The parcel cradle of a drone is shut at the tail by a swinging gate. Design the corner piece that carries the gate's hinge and lets the cradle grow by 60 mm.

Datum: the side bar's axis at its open end. The bar is square aluminium tube, 22 mm with 1.5 mm walls. A slot beneath lets an M4 clamp screw travel from 68 to 8 mm inside the end. With the cradle short, the gate's upright pin, 3 x 65 mm, stands 29 mm beyond the end and 5 mm inboard.

The gate is 6 mm thick and 70 high, and its hinged tongue is 44 high; both are centred 3 mm below the bar's axis. The tongue runs from 3 mm outboard of the pin to 10 mm inboard, where the full height begins, and both upright edges of its end are bevelled by 1.75 mm so that it can turn. It opens outward by 90°.

Boxes slide in by hand, 18.5 mm inboard of the bar's axis. A shifting box pushes the hinge outward with 105 N. We need 50 a year.

Slider, sleeve and hinge have to line up, so they are one piece. With 50 a year and this shape, powder-printed PA12 is the sensible choice.

A spigot, 18.5 mm square, slides in the bar's 19 mm bore. It reaches 106 mm in, so 46 mm still guides it when the cradle is fully drawn out. An M4 insert 68 mm inside the bar's end takes the clamp screw. A 28 mm square sleeve also covers the bar's end when the cradle is short.

Beyond the bar stands a post, 70 mm high like the gate. A gap of 44.8 mm takes the tongue and leaves a 12.6 mm knuckle above and below. The 105 N is shared by both, with 2.4 mm of nylon outside the pin.

The pin's 3.2 mm hole is open below and closed above, so the pin goes in from beneath, against a stop, and is bonded.

The post's inner corner is cut back 8 x 4.5 mm, which guides a crooked box into the cradle.

CAD program (OpenSCAD, mm):

```openscad
// Hinge block.

$fn = 96;
eps = 0.01;

BOND = 0.4;
LEAD_IN = 0.5;
BAR = 22;
BAR_WALL = 1.5;
BAR_R = 2;
BAR_PLAY = 0.4;
FITTING = 28;
SLIDE_EDGE = 1.5;
GUIDE = [8, 4.5];
CRADLE_Y = 217;
BELT_Z = 349;
BAR_END = 228;
SLIDER_END = 122;
SLIDER_R = 1.5;
SLIDER_CHAMFER = 0.8;
ADJUST_SCREW = 160;
BLOCK_SLEEVE = 200;
BLOCK_POST = 234;
POST_R = 2;
GATE_X = 260;
GATE_T = 6;
GATE_LOW = 311;
GATE_H = 70;
GATE_TONGUE = 44;
GATE_PIN_Y = 212;
GATE_PIN = 3;
GATE_PIN_L = 65;

SOCKET = (BAR + BAR_PLAY) / 2;
FIT = FITTING / 2;
GATE_MID = GATE_LOW + GATE_H / 2;

low = GATE_LOW - BELT_Z;
top = GATE_LOW + GATE_H - BELT_Z;
end = GATE_X + 1;
pin = [GATE_X - GATE_T / 2, GATE_PIN_Y - CRADLE_Y, GATE_MID - BELT_Z];


module block(x0, x1, y0, y1, z0, z1) {
    translate([x0, y0, z0]) cube([x1 - x0, y1 - y0, z1 - z0]);
}

// Stands a YZ profile, or a body built on it, along +X.
module along_x(start) {
    translate([start, 0, 0]) rotate([90, 0, 90]) children();
}

module oblong(x0, x1, y0, y1, radius) {
    hull()
        for (x = [x0 + radius, x1 - radius], y = [y0 + radius, y1 - radius])
            translate([x, y]) circle(radius);
}

// Takes a corner off, so far along each of the profile's axes.
module bevel(corner, along_x, along_y) {
    over = 0.1;
    near = [corner[0] - over * along_x, corner[1] - over * along_y];
    polygon([
        near,
        [corner[0] + (1 + over) * along_x, near[1]],
        [near[0], corner[1] + (1 + over) * along_y]
    ]);
}

module fitting_section() {
    e = FIT - SLIDE_EDGE;
    polygon([
        [FIT, -e], [FIT, e], [e, FIT], [-e, FIT],
        [-FIT, e], [-FIT, -e], [-e, -FIT], [e, -FIT]
    ]);
}

// For the square tube, with a lead-in.
module bar_socket(depth) {
    translate([0, 0, -eps])
        linear_extrude(depth + eps)
            oblong(-SOCKET, SOCKET, -SOCKET, SOCKET, BAR_R);
    c = SOCKET - BAR_R;
    hull()
        for (x = [-c, c], y = [-c, c])
            translate([x, y, -eps])
                cylinder(h = 2 * LEAD_IN + eps, r1 = BAR_R + LEAD_IN + eps, r2 = BAR_R - LEAD_IN);
}

module slider() {
    floor_z = BAR_WALL - BAR / 2;
    y = -floor_z - 0.25 - SLIDER_R;
    difference() {
        along_x(SLIDER_END)
            hull()
                for (u = [-y, y], v = [floor_z + SLIDER_R, -floor_z - 0.5 - SLIDER_R])
                    translate([u, v, 0]) {
                        cylinder(h = SLIDER_CHAMFER, r1 = SLIDER_R - SLIDER_CHAMFER, r2 = SLIDER_R);
                        translate([0, 0, SLIDER_CHAMFER])
                            cylinder(h = BAR_END + 1 - SLIDER_END - SLIDER_CHAMFER, r = SLIDER_R);
                    }
        translate([ADJUST_SCREW, 0, floor_z - 1]) cylinder(h = BAR + 1, d = 5);
    }
}

// A sleeve over the side bar and a slider in it.
module corner_block() {
    difference() {
        along_x(BLOCK_SLEEVE) linear_extrude(BLOCK_POST - BLOCK_SLEEVE) fitting_section();
        along_x(BLOCK_SLEEVE) bar_socket(BAR_END - BLOCK_SLEEVE);
    }
    slider();
}

// The box slides in at the end, past the face on the -Y side.
module tail_post() {
    difference() {
        translate([0, 0, low])
            linear_extrude(top - low)
                oblong(BLOCK_POST, end, -FIT, FIT, POST_R);
        translate([0, 0, low - 1])
            linear_extrude(top - low + 2)
                bevel([end, -FIT], -GUIDE[0], GUIDE[1]);
        along_x(BLOCK_POST - 1)
            linear_extrude(end - BLOCK_POST + 2)
                bevel([-FIT, top], SLIDE_EDGE, -SLIDE_EDGE);
    }
}


difference() {
    union() {
        corner_block();
        tail_post();
    }
    block(pin[0] - GATE_T, end + 1,
          -FIT - 1, pin[1] + GATE_T / 2 + 0.7,
          pin[2] - GATE_TONGUE / 2 - 0.4, pin[2] + GATE_TONGUE / 2 + 0.4);
    translate([pin[0], pin[1], low - eps])
        cylinder(h = GATE_PIN_L + eps, d = GATE_PIN + BOND / 2);
}
```
